A cabinet door turns on three upright pins, and each pin needs a bracket on the post. Origin: the pin's axis; x runs to the rear, y outward to the cabinet's side.

The post offers a wall at y = -16.5, from x = 9 to 38, and a step at x = 38 that runs outward from it. Their inside corner has a 4 mm radius. The pin's lower end is 8 mm across; above the bracket it has a 12 mm collar, 3 mm high, on which the door's 4 mm hinge plate turns.

The door moves round your part. Shut, its skin is at x = -7.5, and a stiffener fills x = 6.5 to 9 inside y = -14.5. Open at 100°, the skin's edge comes to x = 4.8, y = 6.8. A notch in the door, 25 mm high, lets your part through; the door lifts by 15 mm to come off.

One bracket may have to carry the whole door, 200 N, and 0.9 kN sideways when the open door is pushed. 3,000 a year.

The door leaves a narrow way to the pin, so the bracket is a flat plate that tapers to a small eye. The eye's radius is 6.5 mm, which clears the skin by 1 mm. From there the plate widens to meet the wall from x = 17 and the step at x = 38. Both edges are welded, and a 4 mm chamfer clears the post's bend.

I take S355, 4 mm thick. The hinge plate pushes 2 + 3 + 2 = 7 mm above the bracket's middle, so 0.9 kN bends the 13 mm wide eye, which the welded pin fills, with 900 × 7 / (13 × 4² / 6) = 182 MPa, about half the yield. The door's 200 N bends the plate where the wall weld starts: 200 × 17 over a 20 mm width is 63 MPa.

The outline is laser cut. The seat is drilled in a jig, because it sets the door's position, and the pin is welded in.

The part in FreeCAD (millimetres):

```python
"""Post bracket. Reaches from the corner of the post's recess through a notch in the door."""

import FreeCAD as App
import Part
from FreeCAD import Vector

WIDTH = 800
SIDE = WIDTH / 2
SKIN = 2
THICK = 4
LONG_BEND = 2  # the post's inside bend radius, in thicknesses of its sheet (SKIN)
DOOR_X = (2, 20)
POST_X = 49
RECESS = 28
DOOR_W = WIDTH - 4
HINGE_X = sum(DOOR_X) / 2
HINGE_Y = DOOR_W / 2 - 9.5
HINGE_R = 6.5
HINGE_ROOT = 28
PIN_SEAT = 8.2

step, wall, bend = POST_X - HINGE_X, SIDE - RECESS - HINGE_Y, LONG_BEND * SKIN

outline = Part.makePolygon([
    Vector(0, -HINGE_R, 0),
    Vector(HINGE_ROOT - HINGE_X, wall, 0),
    Vector(step - bend, wall, 0),
    Vector(step, wall + bend, 0),
    Vector(step, 0, 0),
    Vector(0, HINGE_R, 0),
    Vector(0, -HINGE_R, 0),
])
arm = Part.Face(outline).extrude(Vector(0, 0, -THICK))
base = Vector(0, 0, -THICK)
eye = Part.makeCylinder(HINGE_R, THICK, base)
pin = Part.makeCylinder(PIN_SEAT / 2, THICK, base)

result = arm.fuse(eye).cut(pin).removeSplitter()
Part.show(result)
```
